Compressed air at 80 °C runs through copper tubes and must give about 2 kW to room air blown across them. This part is the finning on those tubes.

- Tubes: 27, outside diameter 8.0 when laced, then expanded to 8.4. Three rows 21.65 apart in the direction of the cooling air, nine tubes a row at 25 pitch, the middle row 12.5 higher.
- Datum, the lowest tube of the front row: the finning may reach from 6.25 below it to 235 above it. Another coil starts directly below.
- The tubes are finned over 310 mm between two end plates, in four equal stacks.
- Cooling air: about 650 m³/h from one fan, with workshop dust that is blown out monthly.
- 4800 stacks a year.

At 4800 stacks a year, 31 fins in each, plate fins pressed from strip are the natural choice: one die cuts the outline, pierces 27 holes and draws their collars. The strip is 0.15 mm 3003 aluminium, which draws well.

Each fin is 65 × 225 mm, nine tube pitches high. The collars space the fins at 2.5 mm, so 31 of them make 77.5 mm, a quarter of the finned length. A closer pitch would add surface, but the gaps have to be blown clear of dust. One stack offers (65 × 225 − 27 × 55) × 2 × 31 = 0.81 m², the four together 3.3 m².

The holes are 8.36 mm. An 8.0 mm tube slides through with 0.36 mm to spare; expanded to 8.4 it grips every collar by 0.04 mm. That grip carries the heat, with no solder.

The model, in build123d:

```python
"""Aftercooler fins, one stack. The origin is the lower front corner of the first fin: x runs with the cooling air, y up, z along the tubes.
The lowest tube of the front row, the brief's datum, stands at x = 7.5, y = 6.25."""

from build123d import *

COIL_Z = 546  # height of the middle of this coil and the one below it, taken together
TUBE_PITCH = 25
ROW_PITCH = 21.65
CONDENSER_TUBES, COOLER_TUBES, ROWS = 8, 9, 3
ROW_Y = [-186 + row * ROW_PITCH for row in range(ROWS)]
PACK_Z = COIL_Z - (CONDENSER_TUBES + COOLER_TUBES) * TUBE_PITCH / 2
FIN_T = 0.15
FIN_PITCH = 2.5
FIN_COUNT = 31
FIN_DEPTH, FIN_LEAD, FIN_HOLE = 65, 7.5, 8.36
STACK_LENGTH = FIN_COUNT * FIN_PITCH
Z = Vector(0, 0, 1)
ON_FLOOR = (Align.CENTER, Align.CENTER, Align.MIN)
CUT = Mode.SUBTRACT


def tube_at(row, k):
    """Depth y and height z, as the coil stands, of the k-th tube from the bottom; the middle row stands half a pitch higher."""
    return ROW_Y[row], PACK_Z + TUBE_PITCH * (k + 0.25 + row % 2 / 2)


def fin_holes(tubes):
    return [(y - ROW_Y[0] + FIN_LEAD, z - PACK_Z) for y, z in (tube_at(row, k) for row in range(ROWS) for k in range(tubes))]


def drill(d, starts, way, depth):
    """Round holes from each start along way."""
    with Locations(*[Plane(start, z_dir=way) for start in starts]):
        Cylinder(d / 2, depth, align=ON_FLOOR, mode=CUT)


tubes = COOLER_TUBES

with BuildPart() as part:
    with Locations(*[Z * k * FIN_PITCH for k in range(FIN_COUNT)]):
        Box(FIN_DEPTH, tubes * TUBE_PITCH, FIN_T, align=Align.MIN)
    with Locations(*fin_holes(tubes)):
        Cylinder(FIN_HOLE / 2 + FIN_T, STACK_LENGTH, align=ON_FLOOR)
    drill(FIN_HOLE, [(x, y, -1) for x, y in fin_holes(tubes)], Z, STACK_LENGTH + 2)

result = part.part
```
